An electric cylinder lifts the working head of a site robot, and its upper eye hangs from a pair of lugs on the robot's steel rear wall. Taking the pin's centre as datum, the wall face is 21 mm ahead. The eye is 29 mm wide with a 12 mm bore, and the cylinder's gear case begins 25 mm from the pin. The cylinder pulls with up to 4 kN, rearward and between 9° and 31° below the horizontal as it swings. A cover over the wall has a slot for the pair, 52 mm wide and ending 26 mm above the pin. The place is outdoors and gets hosed. Design one lug; 240 are needed a year.

The cover's slot leaves little height above the pin, so the lug's foot reaches further below the pin than above it: 44 mm against 14 mm. That gives 58 mm of weld length on the wall, and the top stays 12 mm under the end of the cover's slot.

Each lug takes 2 kN. In 5 mm S235 the pin bears 2,000 / (12 × 5) = 33 MPa, so thicker plate would gain nothing. With the inner faces 30 mm apart, the eye has 0.5 mm on each side, and the pair is 40 mm wide in a 52 mm slot.

The nose ends 16 mm behind the pin with rounded corners, which keeps it clear of the gear case through the whole swing. The blank is laser-cut with its hole at 11 mm, not at the finished 12 mm that the program draws. The hole is drilled out and reamed to 12 mm in line with its partner's after welding, because weld shrinkage would otherwise put the two out of line.

The part in CadQuery (millimetres):

```python
"""Wall lug, drawn flat about the pin's centre: x points rearward, y up, and z through the plate from one face.

REAR_X and CYLINDER_TOP are the wall's and the pin's places on the robot; only the 21 mm between them in x counts here.
The hole has its finished size.
"""

import cadquery as cq

REAR_X = 177
LUG_T = 5
LUG_R = 16
CYLINDER_TOP = (198, 692)
EYE_D = 12

foot = REAR_X - CYLINDER_TOP[0]
piece = (
    cq.Workplane("XY")
    .polyline([(foot, -44), (LUG_R, -10), (LUG_R, 14), (foot, 14)])
    .close()
    .moveTo(0, 0)
    .circle(EYE_D / 2)
    .extrude(LUG_T)
    .edges(cq.selectors.NearestToPointSelector((LUG_R, -10, LUG_T / 2)))
    .fillet(LUG_R)
    .edges(cq.selectors.NearestToPointSelector((LUG_R, 14, LUG_T / 2)))
    .fillet(13)
)

result = piece
```
